We need a plate that closes the space above the rear end of each fork on a 2,000 kg pallet truck and stops the fork's thin top from bending there.

Datum: truck centre x = 0, floor z = 0, front of the battery box y = 0, rearward positive. The plate stands upright across the truck with its rear face at y = 127.
- Below: the fork's top face, z = 85.
- Above: the battery floor's underside, z = 184.
- Inboard: an 8 mm rib, face at x = 116.
- Outboard: a 20 mm heel plate, face at x = 224.

Weld fillets run lengthwise through all four corners. The pocket in front is otherwise closed and gets powder-coated with the frame. The fork's end pries up and down; allow 25 kN, which this plate must share between rib and heel plate. Two per truck, 100 a year.

The neighbours set the outline, 107 x 98 mm in an opening of 108 x 99 mm, so thickness and corners are what I choose. The plate works in its own plane. At the ends, where the corner cuts leave 82 mm of height, 25,000 / (8 x 82) gives 38 MPa in shear. Strength is no issue; I take 8 mm S355 to match the rib, so that both sides of their joint take the same weld.

It is a flat laser-cut blank with no further work before welding. Each corner is cut off by 8 mm at 45°. The cuts clear the fillets already lying in the corners. They also leave four openings that vent the pocket, which would otherwise trap air and hot gas during welding and coating.

A plate exactly as large as its opening would have no play, and wouldn't go in between welded neighbours without grinding. So the blank is 1 mm smaller each way, and the welds bridge the 0.5 mm left on each side.

The part in FreeCAD (millimetres):

```python
"""Fork web. Here x = 0 is the plate's middle, 170 from the truck's centre, and y = 0 is its rear face, at y = 127 on the truck; z is the truck's."""

import FreeCAD as App
import Part
from FreeCAD import Vector

FORK_X = 190
FORK_TOP = 85
HEEL_X = 234
HEEL_T = 20
RIB_X = 78
BOX_T = 8
FLOOR_Z = 184
WEB_X = (FORK_X - RIB_X + BOX_T / 2, HEEL_X - HEEL_T / 2)
WEB_CORNER = 8
WEB_GAP = 0.5  # on each side, so that the plate goes in between welded neighbours; the welds bridge it

half = (WEB_X[1] - WEB_X[0]) / 2 - WEB_GAP
# its cut corners clear the fillets that it crosses, and vent the pocket in front of it
web = Part.makeBox(2 * half, BOX_T, FLOOR_Z - FORK_TOP - 2 * WEB_GAP, Vector(-half, -BOX_T, FORK_TOP + WEB_GAP))
web = web.makeChamfer(WEB_CORNER, [e for e in web.Edges if e.BoundBox.YLength > BOX_T / 2])

result = web
Part.show(result)
```
